This upright carries the seat of a pool lift from a pivot pin above it. Take the pin's axis as datum: it is level, points forward, and has a 40 mm shank that is welded through the upright. The upright leans back 6 degrees. Its centreline meets that of the seat's 50 mm square support at a right angle, 808 mm below the pin, with a 5 mm plate in the mitre. A level cap, 48 mm square, closes the top 28 mm above the pin. The seat's back has a 51 mm wide channel over the upright and two 10 mm crosswise sleeves, 120 and 400 mm above the lower joint and 6 mm behind the centreline. The rider's 1,560 N acts 326 mm in front of the pin's crossing, except that 250 N of it may rest on a footplate 1,100 mm in front; 1.5 times this must cause no yielding. It goes into chlorinated water. Yearly need: 2,000.

Bending is greatest at the top: 1.5 × (1,310 N × 0.326 m + 250 N × 1.1 m) = 1,050 Nm. A 50 × 50 × 4 mm tube of 304 has a section modulus of about 9.8 cm³, so it sees 107 MPa just below the pin. It fits the seat's channel with 1 mm to spare.

The 40.2 mm pin hole leaves only 4.9 mm of wall on each side. There the pin has to carry the bending through its ring welds on the front and rear walls: 1,050 Nm over 46 mm is 23 kN each, or 45 MPa on a ring 126 mm long and 4 mm thick. This joint deserves a load test.

The lower end is cut at 45 degrees, set back for half the mitre plate. The upper end is cut level, 6 degrees off square, so that the cap lies flat. Two 10.5 mm cross holes take the sleeves. Stock tube needs only sawing, drilling and a welding jig, and is powder coated afterwards.

The part in FreeCAD (millimetres):

```python
"""Pole. The origin is where its centreline meets the support's, 808 mm below the pin;
z runs up along the leaning tube, and x points to the front."""

import math

import FreeCAD as App
import Part
from FreeCAD import Vector

SHEET = 5
TUBE_R = 6
WELD_PLAY = 0.2
LEAN = 6
POLE = 50
POLE_DROP = 808
POLE_NOSE = 28
POLE_WALL = 4
SHANK_D = 40
BACK_BOLTS = [(-6, 120), (-6, 400)]
SEAT_SLEEVE_D = 10
SEAT_PLAY = 0.5


def bar(w, h, r):
    box = Part.makeBox(w, h, POLE_DROP + 2 * POLE, Vector(-w / 2, -h / 2, -POLE))
    upright = [e for e in box.Edges if abs(e.Curve.Direction.z) > 0.5]
    return box.makeFillet(r, upright)


def tube(w, h, wall, r):
    return bar(w, h, r).cut(bar(w - 2 * wall, h - 2 * wall, r - wall))


lean = math.radians(LEAN)
foot = SHEET / 2 * math.sqrt(2)
nose = POLE_DROP + POLE_NOSE / math.cos(lean)
rise = POLE * math.tan(lean)

# Side view: a 45 degree mitre at the foot, a level cut at the top
outline = Part.makePolygon([
    Vector(-POLE, -POLE, foot - POLE),
    Vector(POLE, -POLE, foot + POLE),
    Vector(POLE, -POLE, nose - rise),
    Vector(-POLE, -POLE, nose + rise),
    Vector(-POLE, -POLE, foot - POLE),
])
side = Part.Face(outline).extrude(Vector(0, 2 * POLE, 0))

axis = Vector(math.cos(lean), 0, -math.sin(lean))
shank = Part.makeCylinder(
    (SHANK_D + WELD_PLAY) / 2,
    2 * POLE,
    Vector(0, 0, POLE_DROP) - axis * POLE,
    axis,
)

bolts = [
    Part.makeCylinder(
        (SEAT_SLEEVE_D + SEAT_PLAY) / 2,
        2 * POLE,
        Vector(x, -POLE, z),
        Vector(0, 1, 0),
    )
    for x, z in BACK_BOLTS
]

pole = tube(POLE, POLE, POLE_WALL, TUBE_R).common(side).cut(shank)
for bolt in bolts:
    pole = pole.cut(bolt)

result = pole
Part.show(result)
```
